- Body of a small actuator in front of its gears. It must keep the drive nut from turning and hold a switch board.
- Datum: the screw's axis, with z = 0 at the tube's rear end.
- The nut is 25.6 mm wide and reaches from 10.3 mm above the axis to 10.5 mm below. Rounded corners and a recess for the switches leave its sides flat from 7.3 mm above the axis to 7.5 mm below on one side, and to 5.3 mm below on the other. Over the stroke it covers z = 1 to 151, with 4.1 N m of torque on it.
- The board is 27.1 mm wide and 1 mm thick, and slides in from the rear below the nut. Its solder legs stand out 0.8 mm underneath.
- The rear 15 mm are bonded into a 30.2 mm square socket, centred 2.5 mm below the axis.
- A plug, 8 mm deep, closes the front and is held by a 2.9 mm tapping screw from below, 8 mm right of centre, seen from the rear, and 3.2 mm from the end.
- Splash water; 2,000 a year.

A square bore stops the nut without a key, and a constant section suits extrusion: the die forms the board's guides at no cost per piece. I use 6063-T6, sawn to 164 mm, which leaves 5 mm between the nut's last position and the plug.

Outside, the tube is 30 mm square with 2 mm walls, so the bore is 26 mm and the nut has 0.2 mm a side. It stands clear of the floor, so its torque presses on the side walls alone, at the ends of its flats: 7.3 mm above the axis on one wall and, at worst, 5.3 mm below it on the other. That makes up to 4.1 / 0.0126 = 325 N on each. The tube sits 2.5 mm below the axis, which makes room for the board under the nut.

The board runs in grooves 0.7 mm deep in the side walls, which leave 1.3 mm of wall. Ledges below hold it 1.3 mm above the floor, so its legs clear the metal by 0.5 mm.

One 3.2 mm hole takes the plug's screw. Anodising protects the surface.

CAD program (OpenSCAD, mm):

```openscad
// Guide tube.

$fn = 96;

SIDES = [-1, 1];
FLOAT = 0.2;
TUBE = 30;
TUBE_WALL = 2;
TUBE_R = 3.5;
TUBE_DROP = 2.5;
TUBE_REAR = -103;
TUBE_FRONT = -267;
GUIDE_SCREW = 8;
GUIDE_SCREW_BACK = 3.2;
BOARD_T = 1;
BOARD_W = 27.1;
BOARD_GAP = 1.3;
BOARD_LEDGE = 0.8;

TUBE_IN = TUBE - 2 * TUBE_WALL;
TUBE_FLOOR = -TUBE_DROP - TUBE_IN / 2;
BOARD_Z = TUBE_FLOOR + BOARD_GAP;
TUBE_L = TUBE_REAR - TUBE_FRONT;

module rounded_square(size, r) {
    offset(r = r)
        square([size[0] - 2 * r, size[1] - 2 * r], center = true);
}

// The switch board slides in a groove in each wall, on two ledges that keep its legs off the floor.
module tube_section() {
    difference() {
        union() {
            translate([0, -TUBE_DROP])
                difference() {
                    rounded_square([TUBE, TUBE], TUBE_R);
                    rounded_square([TUBE_IN, TUBE_IN], 0.5);
                }
            for (side = SIDES)
                translate([side * TUBE_IN / 2, TUBE_FLOOR])
                    rounded_square([2 * BOARD_LEDGE, 2 * BOARD_GAP], 0.4);
        }
        translate([-(BOARD_W + 0.3) / 2, BOARD_Z])
            square([BOARD_W + 0.3, BOARD_T + FLOAT]);
    }
}

difference() {
    linear_extrude(TUBE_L)
        tube_section();
    translate([-GUIDE_SCREW, 0, TUBE_L - GUIDE_SCREW_BACK])
        rotate([90, 0, 0])
            cylinder(d = 3.2, h = TUBE);
}
```
